- Job: the jaw of a small two-jaw claw that a pinion turns, and that turns the second jaw by its own teeth.
- Datum: its pivot, an M3 screw, with the claw closed; x to the rear, y away from the claw's centre line, in mm.
- It runs between plates 5.4 apart and swings its tip outward by 75°.
- Pinion: 12 teeth, module 1, 20°, at (16.9, -6.8). Second jaw: a 24-tooth wheel at (0, -24.2), with a tooth 3.75° to the rear of the line of centres.
- The second jaw's gripping face lies on y = -12.1, from x = -56.6 to -48.2.
- A fixed M2 screw end stands in the jaw's layer at (16.9, 1.8).
- Stalled: 25 N on the teeth, 36 N on the pivot, 2.9 N at the tip.
- Room: y up to 27.9.
- The second jaw looks alike; pupils must tell them apart.
- 3,000 a year, indoors.

Teeth, arm and tip lie in one plane, so a single laser-cut piece of 5 mm acrylic does it all, with 0.4 mm of play between the plates. The teeth belong to a 24-tooth wheel, for 2:1 from the pinion. Meshing with both neighbours over 75° uses 143° of it; the sector spans 206°, to take the neighbours' teeth that reach in at each end.

The bore is drilled to 3.1 mm and runs straight on the screw: 36 / (3 x 5) = 2.4 MPa needs no bush. Behind the last tooth the heel is cut back and passes the M2 screw by about 0.5 mm at full swing.

The arm bows outward to leave a hollow for the object. A window in it saves about 0.7 g. Six scallops, 0.45 mm deep, roughen the 8.4 mm tip face. A ring engraved round the pivot marks this jaw and its upper side.

The model, in CadQuery:

```python
"""Driven jaw."""

import math
import cadquery as cq

SHEET = 5
LEAD_IN = 0.3  # on the side of a hole where its screw enters
MODULE = 1
PRESSURE_ANGLE = 20
JAW_TEETH = 24  # of the whole wheel that each sector is part of
MESH_PLAY = 0.2  # added to each centre distance, for 0.15 of backlash
TOOTH_STEP = 360 / JAW_TEETH
SECTOR_R = MODULE * (JAW_TEETH / 2 + 1)
PIVOT_Y = (MODULE * JAW_TEETH + MESH_PLAY) / 2
JAW_BORE_D = 3.1  # runs on the M3 pivot screw
TIP_X = -56.6
TIP_L = 8.4
SERRATIONS = 6
SERRATION_W = 1.2
SERRATION_DEPTH = 0.45
NOSE = (-57, -5.6)
KNUCKLE = (-36.9, 19.1)
SHOULDER = (-11.1, 22.9)
HEEL = (2.4, 15.1)  # swings past the fixed M2 screw
PALM = (-31.9, 4.5)
THROAT = (-21.7, 4.1)
CHIN = (-19.6, -3)
WINDOW = [(-13.9, 17.1), (-36.8, 13.8), (-34, 9.7), (-19.1, 8.7)]
FINGER_OUTER_R, FINGER_INNER_R = 150, 65
ARM_OUTER_R, ARM_INNER_R = 220, 60
WINDOW_OUTER_R, WINDOW_INNER_R = 220, 80
SECTOR_START = -135  # degrees from +x
DRIVEN_SECTOR_END = 71
DRIVEN_GAPS = 14
DRIVEN_FIRST_GAP = SECTOR_START + TOOTH_STEP / 4  # a quarter step each way brings the tips together on the centre line
RING_D = 8.2  # engraved; tells the driven jaw and its upper side
RING_W, RING_DEPTH = 0.15, 0.3


def polar(radius, degrees):
    return (radius * math.cos(math.radians(degrees)), radius * math.sin(math.radians(degrees)))


def tooth_gap(teeth):
    """One gap of a wheel, on +x: flanks of two arcs on the involute, and a full round root."""
    pitch_r = MODULE * teeth / 2
    base_r = pitch_r * math.cos(math.radians(PRESSURE_ANGLE))
    root_r, outer_r = pitch_r - 1.25 * MODULE, pitch_r + 1.2 * MODULE

    def involute(r):
        roll = math.acos(min(base_r / r, 1))
        return math.degrees(math.tan(roll) - roll)

    def flank(r, side):
        return polar(r, side * (90 / teeth - involute(pitch_r) + involute(r)))

    low_r, high_r = (base_r + pitch_r) / 2, (pitch_r + outer_r) / 2
    return (
        cq.Workplane("XY")
        .moveTo(*flank(base_r, -1))
        .threePointArc((root_r, 0), flank(base_r, 1))
        .threePointArc(flank(low_r, 1), flank(pitch_r, 1))
        .threePointArc(flank(high_r, 1), flank(outer_r, 1))
        .lineTo(outer_r + MODULE / 2, 0)
        .lineTo(*flank(outer_r, -1))
        .threePointArc(flank(high_r, -1), flank(pitch_r, -1))
        .threePointArc(flank(low_r, -1), flank(base_r, -1))
        .close()
        .extrude(SHEET)
    )


# Toothed sector, bent arm with its window, and serrated tip
first, last = polar(SECTOR_R, SECTOR_START), polar(SECTOR_R, DRIVEN_SECTOR_END)
jaw = (
    cq.Workplane("XY")
    .moveTo(*first)
    .threePointArc((SECTOR_R, 0), last)
    .lineTo(*HEEL)
    .lineTo(*SHOULDER)
    .radiusArc(KNUCKLE, -ARM_OUTER_R)
    .radiusArc(NOSE, -FINGER_OUTER_R)
    .lineTo(TIP_X, -PIVOT_Y)
    .lineTo(TIP_X + TIP_L, -PIVOT_Y)
    .radiusArc(PALM, FINGER_INNER_R)
    .radiusArc(THROAT, ARM_INNER_R)
    .lineTo(*CHIN)
    .close()
    .moveTo(*WINDOW[1])
    .radiusArc(WINDOW[0], WINDOW_OUTER_R)
    .lineTo(*WINDOW[3])
    .radiusArc(WINDOW[2], -WINDOW_INNER_R)
    .close()
    .extrude(SHEET)
)

gap = tooth_gap(JAW_TEETH).val()
gaps = (
    cq.Workplane("XY")
    .polarArray(0, DRIVEN_FIRST_GAP, TOOTH_STEP, DRIVEN_GAPS, fill=False)
    .eachpoint(lambda loc: gap.moved(loc))
)
jaw = jaw.cut(gaps)

serration_r = (SERRATION_W**2 / 4 + SERRATION_DEPTH**2) / (2 * SERRATION_DEPTH)
serrations = (
    cq.Workplane("XY", origin=(TIP_X + TIP_L / 2, -PIVOT_Y + SERRATION_DEPTH - serration_r, 0))
    .rarray(TIP_L / SERRATIONS, 1, SERRATIONS, 1)
    .circle(serration_r)
    .extrude(SHEET)
)
jaw = jaw.cut(serrations)

jaw = (
    jaw.faces("<Z")
    .workplane(origin=(0, 0, 0))
    .cskHole(JAW_BORE_D, JAW_BORE_D + 2 * LEAD_IN, 90)
    .faces(">Z")
    .workplane(origin=(0, 0, 0))
    .circle((RING_D + RING_W) / 2)
    .circle((RING_D - RING_W) / 2)
    .cutBlind(-RING_DEPTH)
)

result = jaw
```
